Two of these blades carry line and neutral into a mains splitter, through an IEC 60320 C14 inlet. Lengths are from the floor of the inlet's recess.

- In front: 4 × 2 mm section, 11.5–13.0 mm long, with a tip that enters spring contacts without scraping them.
- Behind: held in moulded plastic from 0 to 6 mm.
- A flat copper conductor, 2.6 mm wide, lies along one 2 mm edge from 8 mm back and needs 4 mm of overlap.
- Current 10 A; surface must stand repeated plugging.
- Pull in use: 17 N, a third of a 50 N coupling.
- Dies cannot cut a web narrower than the strip is thick.
- 200,000 a year.

Brass C260 conducts well enough at this section: 10 A through the 3 × 2 mm left between the notches is 1.7 A/mm². It blanks cleanly from 2 mm strip, which gives the thickness directly, and nickel plating takes the wear.

The blade reaches 12.2 mm forward, inside the allowed range, and 12 mm back, which gives the copper its 4 mm overlap. The last 2 mm of the tip narrow to 2.6 mm and thin to 1 mm, so it can find and spread a pair of springs. The bevels on the broad faces are ground after blanking.

A notch 0.5 mm deep in each edge, 1.8 to 4.2 mm behind the floor, lets the plastic lock the blade. A 17 N pull on two shoulders of 0.5 × 2 mm is 8.5 MPa. The narrowest web is the 2.6 mm tip, wider than the strip is thick.

The part in CadQuery (millimetres):

```python
"""Power pin."""

import cadquery as cq

PIN_T, PIN_W = 2, 4
POWER_PIN_L = 12.2
TIP_L, TIP_T, TIP_W = 2, 1, 2.6
PIN_TAIL = 12  # behind the floor of the recess
NOTCH_Y, NOTCH_L, NOTCH_H = 3, 2.4, 0.5  # keys the pin in the moulded plastic


def pin_corners(length):
    """A pin's outline; y = 0 at the floor of the recess."""
    edge, near, far = PIN_W / 2, NOTCH_Y - NOTCH_L / 2, NOTCH_Y + NOTCH_L / 2
    notch = [(edge, near), (edge - NOTCH_H, near + NOTCH_H), (edge - NOTCH_H, far - NOTCH_H), (edge, far)]
    side = [(TIP_W / 2, -length), (edge, TIP_L - length), *notch, (edge, PIN_TAIL)]
    return side + [(-x, y) for x, y in reversed(side)]


def make_pin(length):
    pin = cq.Workplane("XY").polyline(pin_corners(length)).close().extrude(PIN_T / 2, both=True)
    # bevels on the broad faces of the tip
    bevel = (
        cq.Workplane("YZ")
        .polyline([(-length, TIP_T / 2), (TIP_L - length, PIN_T / 2), (-length, PIN_T / 2)])
        .close()
        .extrude(PIN_W / 2, both=True)
    )
    return pin.cut(bevel).cut(bevel.mirror("XY"))


result = make_pin(POWER_PIN_L)
```
